A toothed rack, cast in one with an air piston, is pushed away from its pinion by the teeth. This part lets the rack's back slide on the cylinder wall.

- Cylinder: anodised aluminium, bore radius 64 mm, greased.
- Rack's back: a cylinder of 61.5 mm radius about the same axis, about 65 mm wide.
- A pocket opens in the middle of that back. Its mouth is about 20.9 mm along the stroke by 16.7 mm across, with walls closing inward at 2° and corners of about R2.5. The rack ends 14.3 mm from the pocket's middle. A similar pocket lies on either side of it, 20.2 mm away across the stroke, so that only ribs about 3.5 mm wide stand between the mouths.
- Load up to 3.5 kN against the wall, when the springs drive a stuck valve.
- Stroke 42 mm, both ways; -20 to +80 °C.
- No screws or glue: it is put on by hand and held once the piston is in the bore.
- 6,000 are needed each year.

The gap between rack and bore is 2.5 mm. A curved acetal pad 2.4 mm thick fills it and leaves 0.1 mm to slide. It follows the rack's back on the inside and the bore on the outside, so it bears on all the metal round the three pockets.

It is 28 mm long, which brings it just inside the rack's end, and 60 mm wide. Of those 28 × 60 = 1,680 mm², the three pockets take about 1,015, and the pad is too thin to carry much across them. That leaves 665 mm² over the ribs and walls, where the pressure is 3,500 / 665 = 5.3 MPa. Greased acetal carries that at this slow stroke.

The stroke tries to drag the pad off both ways. A rectangular rim on its back drops 3 mm into the middle pocket and holds it. The rim has the pocket's 2° draft and 0.15 mm of play all round, so it goes in by hand. It is a 1.6 mm wall and not a solid block, because a lump there would sink the sliding face as it cools. Once the piston is in, the cylinder wall keeps the rim in the pocket.

The pad is injection moulded; the mould parts on the hollow side.

CAD program (OpenSCAD, mm):

```openscad
// Rack pad. Lies on the back of the rack; its rim sits in the middle pocket at the rack's tip.

$fn = 96;

BORE = 128;
CORE_DRAFT = 2;
CAST_R = 1.5;
FACE_W = 66;
RACK_BACK = 34;
RACK_D = 123;
RIB_T = 5.4;
RIB_PITCH = (FACE_W - RIB_T) / 3;
RACK_POCKETS = [[-70, 19], [-43.5, 23], [-14, 26]];  // middle and length
PAD_L = 28;
PAD_W = 60;
PAD_T = 2.4;
PAD_RIM = 3;
PAD_RIM_T = 1.6;
PAD_PLAY = 0.15;

POCKET_W = RIB_PITCH - RIB_T;

length = RACK_POCKETS[0][1];
depth = RACK_D / 2 - RACK_BACK - PAD_RIM;
grow = depth * tan(CORE_DRAFT) - PAD_PLAY;
eps = 0.01;

// Rounded block from z0 to z1; l, w and r hold at z = 0, and the sides lean out by draft
module drafted_block(l, w, r, z0, z1, draft) {
    hull()
        for (x = [-1, 1], y = [-1, 1])
            translate([x * (l / 2 - r), y * (w / 2 - r), z0])
                cylinder(h = z1 - z0, r1 = r + z0 * tan(draft), r2 = r + z1 * tan(draft));
}

module shell() {
    rotate([90, 0, 90])
        linear_extrude(height = PAD_L, center = true)
            intersection() {
                difference() {
                    circle(r = RACK_D / 2 + PAD_T, $fn = 360);
                    circle(r = RACK_D / 2, $fn = 360);
                }
                translate([-BORE, -PAD_W / 2])
                    square([BORE, PAD_W]);
            }
}

// The wall thickens towards the shell, on both its sides
module rim() {
    h = PAD_RIM + PAD_T / 4;
    inner = grow - PAD_RIM_T;
    translate([0, -RACK_BACK - depth, 0])
        rotate([90, 0, 0])
            difference() {
                drafted_block(length + 2 * grow, POCKET_W + 2 * grow, CAST_R + grow,
                              0, h, CORE_DRAFT);
                drafted_block(length + 2 * inner, POCKET_W + 2 * inner, CAST_R + inner,
                              -eps, h + eps, -CORE_DRAFT);
            }
}

union() {
    shell();
    rim();
}
```
